- The last compound gear before a servo's output, free on a fixed 1.5 mm steel pin in a glass-filled nylon case.
- Datum: its lower face, resting on another gear. A fixed boss 3.2 mm across ends at z 7.45; end play 0.25 mm.
- Driven by an acetal pinion: 9 teeth, module 0.35, 20°, shift +0.4, 7.525 mm away, z 3.55 to 7.2. Reduction 34:9.
- Drives an acetal output gear on the opposite side: 24 teeth, module 0.5, shift −0.3, 9.5 mm away, z 0 to 3.7. Reduction 24:14. Above its teeth the output has a collar 6.4 mm across.
- 124 mN m at stall, 214 rpm, greased.
- −10 to 45 °C, dry to damp.
- 50,000 a year.

Strength decides the material. The lower teeth carry 124 / 3.5 = 35 N, which over a 3.7 mm face at module 0.5 gives about 55 MPa at the root. Unfilled nylon in damp air would yield at that. PA6-GF30 holds, it grows with heat and moisture as the case does, so it stays matched to both centre distances, and it is unlike the acetal on both sides.

The lower gear has 14 teeth, shifted out by 0.3 module, and is 4.0 mm tall. This lifts the wheel 0.3 mm above the output's teeth. The wheel has 34 teeth and a 3.2 mm face. At 12.3 mm across it passes the output's collar with 0.16 mm to spare.

A ring 1.0 mm deep is sunk into the top to thin the thick middle. The face inside it bears on the boss and takes three pin gates, outside the contact area. The bore has 0.03 mm of play.

The part in build123d (millimetres):

```python
"""Third gear."""

import math
from build123d import *

MESH_3 = (9, 34, 0.35, 0.4, 0.95, 0.95, 0.04)
MESH_4 = (14, 24, 0.5, 0.3, 1.0, 0.9, 0.05)
PRESSURE_ANGLE = 20.0


def pinion_tip_r(mesh):
    return (mesh[0] / 2 + mesh[3] + mesh[4]) * mesh[2]


def wheel_tip_r(mesh):
    return (mesh[1] / 2 - mesh[3] + mesh[5]) * mesh[2]


PLATE_Z = 14.4
THRUST_H = 0.15
END_PLAY = 0.25
GEAR_GAP, OUTPUT_GAP = END_PLAY + 0.2, 0.3  # over a gear that floats, and over the output, which does not
FACE_1, FACE_2, FACE_3, FACE_4 = 0.8, 1.2, 3.2, 3.7
GEAR_1_Z = PLATE_Z + THRUST_H
GEAR_2_Z = GEAR_1_Z + FACE_1 + GEAR_GAP
GEAR_3_Z = GEAR_2_Z + FACE_2 + GEAR_GAP
WHEEL_3_Z = GEAR_3_Z + FACE_4 + OUTPUT_GAP
GEARS_TOP = WHEEL_3_Z + FACE_3
LONG_PIN = (1.5, 16.0)
PIN_PLAY = 0.03
PIN_LEAD_IN = 0.2
DISH = (2.6, 4.6, 1.0)


def level(z, x=0.0):
    return Plane(origin=(x, 0, z))


def polar(r, angle):
    return (r * math.cos(math.radians(angle)), r * math.sin(math.radians(angle)))


def outline(points, plane=Plane.XZ):
    """A closed run of straight lines, in the side view if no plane is given."""
    return plane * Face(Wire.make_polygon(points))


def spur(teeth, module, shift, tip, backlash, first, z):
    """Involute teeth with round roots at height z; one tooth points along the angle first."""
    alpha, r = math.radians(PRESSURE_ANGLE), module * teeth / 2
    base, root = r * math.cos(alpha), r - module * (1.25 - shift)
    foot = max(base, root + 0.2 * module)
    thick = module * (math.pi / 2 + 2 * shift * math.tan(alpha)) - backlash / 2

    def flank(radius, at, side):
        roll = math.acos(base / radius)
        half = thick / (2 * r) + math.tan(alpha) - alpha - math.tan(roll) + roll
        return polar(radius, at + side * math.degrees(half))

    edges, step, mid = [], 360 / teeth, (foot + tip) / 2
    for k in range(teeth):
        a = first + k * step
        edges += [
            Edge.make_three_point_arc(flank(foot, a, -1), flank(mid, a, -1), flank(tip, a, -1)),
            Edge.make_three_point_arc(flank(tip, a, -1), polar(tip, a), flank(tip, a, 1)),
            Edge.make_three_point_arc(flank(tip, a, 1), flank(mid, a, 1), flank(foot, a, 1)),
            Edge.make_three_point_arc(flank(foot, a, 1), polar(root, a + step / 2), flank(foot, a + step, -1)),
        ]
    return level(z) * Face(Wire(edges))


def pinion(mesh, toward, z):
    """The small gear of a mesh, with a tooth toward its wheel."""
    return spur(mesh[0], mesh[2], mesh[3], pinion_tip_r(mesh), mesh[6], toward, z)


def wheel(mesh, toward, z):
    """The large gear of a mesh, with a gap toward its pinion."""
    return spur(mesh[1], mesh[2], -mesh[3], wheel_tip_r(mesh), mesh[6], toward + 180 / mesh[1], z)


def dish(sizes, z, x=0.0):
    """The section of a ring-shaped recess in a face that looks up."""
    r0, r1, depth = sizes
    return outline([(x + r0, z), (x + r0 + depth / 2, z - depth), (x + r1 - depth / 2, z - depth), (x + r1, z)])


top = GEARS_TOP - GEAR_3_Z
with BuildPart() as p:
    extrude(pinion(MESH_4, 0, 0), top - FACE_3)
    extrude(wheel(MESH_3, 180, top - FACE_3), FACE_3)
    revolve(dish(DISH, top), mode=Mode.SUBTRACT)
    with Locations(Rotation(180, 0, 0)):
        CounterSinkHole((LONG_PIN[0] + PIN_PLAY) / 2, LONG_PIN[0] / 2 + PIN_LEAD_IN, counter_sink_angle=60)

result = p.part
```
